Design the outer of two side plates that carry a locking prosthetic elbow. Zero is the elbow axis, the forearm toward -x, the inside of the bend toward +y.

Through the axis goes a 7.97 mm pivot, which clamps an 11 mm bush against the inner face. Two hardened 3 mm m6 pins locate the plate from inside, at (-15.2, -7.6) and (7.0, 4.9). The forearm's stud has 3.6 mm holes at (-31.5, 0.25) and (-31.5, -8.25), and its collar at x -35. A 4 mm latch pin passes through the plate and moves from (-18.7, 0) to (-17.1, 0.5); the plate must stop it at both ends, at up to 105 N.

A lever turns 0.1 mm above the outer face. Stay within 17 mm of the axis or below y 6, where the upper arm folds down. Both plates share 10 N m, and the latch's pivot pin brings 830 N. We need 600 yearly.

The plate is flat, with holes whose positions matter, so it is laser cut from 2 mm S355, reamed together with its partner and blackened. Its head is a 31 mm disc round the pivot; the tail runs to the stud's collar at x -35 and stays below y 4.5, clear of the folded arm.

The pin holes are reamed to 2.98 mm for a press fit. The hole's lead-in and the pin's chamfered end leave the latch's pivot about 1.3 mm of the plate to bear on: 830 / 2 / (3 x 1.3) = 106 MPa, under a third of the steel's 355 MPa yield. The stud is held by two 3.5 mm rivets, countersunk to 5.4 mm and dressed flush. At their holes the section carries half the moment: 5,000 / 58 = 86 MPa.

The latch pin runs in a window 4.6 mm wide and 5.7 mm long. Its length is the pin's diameter plus its 1.7 mm of travel, so each end of the window is a stop.

The part in build123d (millimetres):

```python
"""Front cheek."""

from math import acos, asin, atan2, cos, degrees, dist, hypot, radians, sin
from build123d import *

EDGE = 0.3  # broken edge
LEAD = 0.5  # lead-in chamfer
FORE_CLAMP_AT = 36
FORE_OFFSET = 4
HEAD_R, CHEEK_T = 15.5, 2
TANG_W, FORE_COLLAR_L = 16, 1  # the cheeks' ends seat on the forearm stud's collar
CHEEK_END = FORE_CLAMP_AT - FORE_COLLAR_L
FORE_RIVET_D, FORE_RIVET_HEAD, FORE_RIVET_AT, FORE_RIVET_PITCH = 3.5, 5.4, 31.5, 8.5  # in double shear, 61 MPa at 10 N m
RIVET_PLAY = 0.1  # the rivets fill it as they are upset
DOWEL_D = 3
DOWEL_PRESS = 0.02
STOP_R = 8.5
STOP_ANGLE = 35
PAWL_PIVOT = (-15.2, -7.6)
PAWL_SWING = 11.5
CAM_PIN = (-18.7, 0)
CAM_PIN_D = 4
CAM_WINDOW_W = 4.6  # in the front cheek; one end seats the engaged pawl, the other stops the lifted lever
PIVOT_D = 8
FLIP = Rot(180, 0, 0)
HUB = "hub"


def polar(r, angle, centre=(0, 0)):
    return (centre[0] + r * cos(radians(angle)), centre[1] + r * sin(radians(angle)))


def heading(a, b):
    return degrees(atan2(b[1] - a[1], b[0] - a[0]))


def turned(point, angle, centre=(0, 0)):
    return polar(dist(point, centre), heading(centre, point) + angle, centre)


def tangent_point(point, radius, side):
    """Where a line from the point touches a circle about the origin."""
    return polar(radius, heading((0, 0), point) + side * degrees(acos(radius / hypot(*point))))


def seen_from(origin, point):
    return (point[0] - origin[0], point[1] - origin[1], *point[2:])


def outline(nodes, origin=(0, 0)):
    """A face, anticlockwise through corners (x, y, radius) and round hubs (x, y, radius, HUB)."""
    nodes = [seen_from(origin, node) for node in nodes]
    wrap = [node[2] if HUB in node else 0 for node in nodes]
    ways = [heading(a, b) - degrees(asin((rb - ra) / dist(a[:2], b[:2]))) for a, b, ra, rb in zip(nodes, nodes[1:] + nodes[:1], wrap, wrap[1:] + wrap[:1])]
    arcs = []
    for node, into, out in zip(nodes, ways[-1:] + ways, ways):
        radius = node[2]
        if HUB in node:
            bend, centre = (out - into) % 360, node[:2]
        else:
            bend = (out - into + 180) % 360 - 180
            radius *= 1 if bend > 0 else -1
            centre = polar(radius / cos(radians(bend / 2)), into + bend / 2 + 90, node)
        arcs.append([polar(radius, into + bend * part - 90, centre) for part in (0, 0.5, 1)])
    with BuildSketch(mode=Mode.PRIVATE) as sketch:
        with BuildLine():
            for arc, following in zip(arcs, arcs[1:] + arcs[:1]):
                if dist(arc[0], arc[2]) > 1e-6:
                    ThreePointArc(*arc)
                Line(arc[2], following[0])
        make_face()
    return sketch.sketch


STOP_PIN = polar(STOP_R, STOP_ANGLE)
CAM_PIN_LIFTED = turned(CAM_PIN, -PAWL_SWING, PAWL_PIVOT)
CAM_WINDOW = [polar((CAM_WINDOW_W - CAM_PIN_D) / 2, heading(end, other), end) for end, other in ((CAM_PIN, CAM_PIN_LIFTED), (CAM_PIN_LIFTED, CAM_PIN))]
FORE_RIVETS = [(-FORE_RIVET_AT, -FORE_OFFSET + side * FORE_RIVET_PITCH / 2) for side in (1, -1)]


def cheek_outline():
    top, bottom = TANG_W / 2 - FORE_OFFSET + LEAD, (-CHEEK_END, -TANG_W / 2 - FORE_OFFSET)
    with BuildSketch(mode=Mode.PRIVATE) as plate:
        add(outline([(0, top, 0), (-CHEEK_END, top, 1), (*bottom, 1), (*tangent_point(bottom, HEAD_R, 1), 0)]))
        Circle(HEAD_R)
        fillet(plate.vertices().sort_by_distance((-HEAD_R, top, 0))[0], 3)
    return plate.sketch


def cheek(inner_face):
    """Both cheeks are drilled and reamed in line, as a clamped pair; the dowels enter from the inner face."""
    with BuildPart() as plate:
        extrude(cheek_outline(), CHEEK_T)
        with Locations((0, 0, CHEEK_T)):
            CounterSinkHole(PIVOT_D / 2, PIVOT_D / 2 + EDGE, counter_sink_angle=90)
        with Locations(*[Pos(*place) * inner_face for place in (PAWL_PIVOT, STOP_PIN)]):
            CounterSinkHole((DOWEL_D - DOWEL_PRESS) / 2, DOWEL_D / 2 + EDGE, counter_sink_angle=90)
        with Locations(*FORE_RIVETS):
            Hole((FORE_RIVET_D + RIVET_PLAY) / 2)
    return plate.part


def slot(start, end, width):
    with BuildSketch(mode=Mode.PRIVATE) as cut:
        SlotCenterPoint(((start[0] + end[0]) / 2, (start[1] + end[1]) / 2), end, width)
    return cut.sketch


with BuildPart() as plate:
    add(cheek(FLIP))
    extrude(slot(*CAM_WINDOW, CAM_WINDOW_W), CHEEK_T, mode=Mode.SUBTRACT)
    with Locations(*[(*rivet, CHEEK_T) for rivet in FORE_RIVETS]):
        CounterSinkHole((FORE_RIVET_D + RIVET_PLAY) / 2, FORE_RIVET_HEAD / 2, counter_sink_angle=90)

result = plate.part
```
